Torque enters a robot vacuum's brush roller through this end piece, which also centres the roller at that end and lets the owner pull it off its drive for cleaning. With the roller core's end face as datum, the ABS core has a 15 mm bore and slots open at the end between radii of 9.3 and 13.6 mm, in which blades and bristles could slide out; the drive is a hexagon 6.5 mm across flats, slightly tapered, reaching from 2.5 mm outside the face to 2.5 mm inside, where a bearing's face limits the room outside to 2.5 mm. The roller turns at 1,300 rpm with up to 0.12 N·m amid hair and grit, and 60,000 caps are needed a year.

The cap must become one with the core, so I mould it in the same ABS, which welds to it. A spigot of 14.8 mm diameter, 3 mm long with a chamfered end, centres it in the bore.

A flange 26 mm across covers the slots' ends out to 13 mm radius, all but their outermost 0.6 mm, and so traps the blades and bristles. It is 2 mm thick and leaves 0.5 mm to the bearing.

The hexagonal hole goes right through, 6.6 mm across flats at the inner end and opening outward by the draft. That follows the drive's own taper, so the play stays near 0.1 mm per side over 4.5 mm of engagement: loose enough to pull off by hand, close enough to centre the roller. At 0.12 N·m each of the six corners presses on its flat at a lever of about 1.7 mm and so carries about 12 N, under 3 N per mm of its length, which ABS stands without a metal insert.

CAD program (build123d, mm):

```python
"""Roller drive cap."""

import math
from build123d import *

WALL = 2
DRAFT = 0.6


def polar(r, angle, centre=(0, 0)):
    return centre[0] + r * math.cos(math.radians(angle)), centre[1] + r * math.sin(math.radians(angle))


def outline(points, r=0):
    face = Face(Wire.make_polygon(points))
    return face.fillet_2d(r, face.vertices()) if r else face


def hexagon(flats):
    return outline([polar(flats / math.sqrt(3), 30 + 60 * k) for k in range(6)])


def prism(face, z0, z1, draft=DRAFT):
    """The outline at z0, drawn to z1 and narrowing by the draft on its way."""
    solid = Solid.extrude(Pos(0, 0, z0) * face.face(), (0, 0, z1 - z0))
    sides = [f for f in solid.faces() if abs(f.normal_at().Z) < 0.01]
    return solid.draft(sides, Plane((0, 0, z0), z_dir=(0, 0, z1 - z0)), draft) if draft else solid


def turned(points, x=0, y=0):
    """A profile of (r, z) points, revolved about the upright through x, y."""
    return Pos(x, y) * Solid.revolve(Plane.XZ * outline(points), 360, Axis.Z).rotate(Axis.Z, -90)


with BuildPart() as cap:
    add(turned([(0, -3), (7.1, -3), (7.4, -2.6), (7.4, 0), (13, 0), (13, WALL), (0, WALL)]))
    add(prism(hexagon(6.6), -3, WALL, -DRAFT), mode=Mode.SUBTRACT)

result = cap.part
```
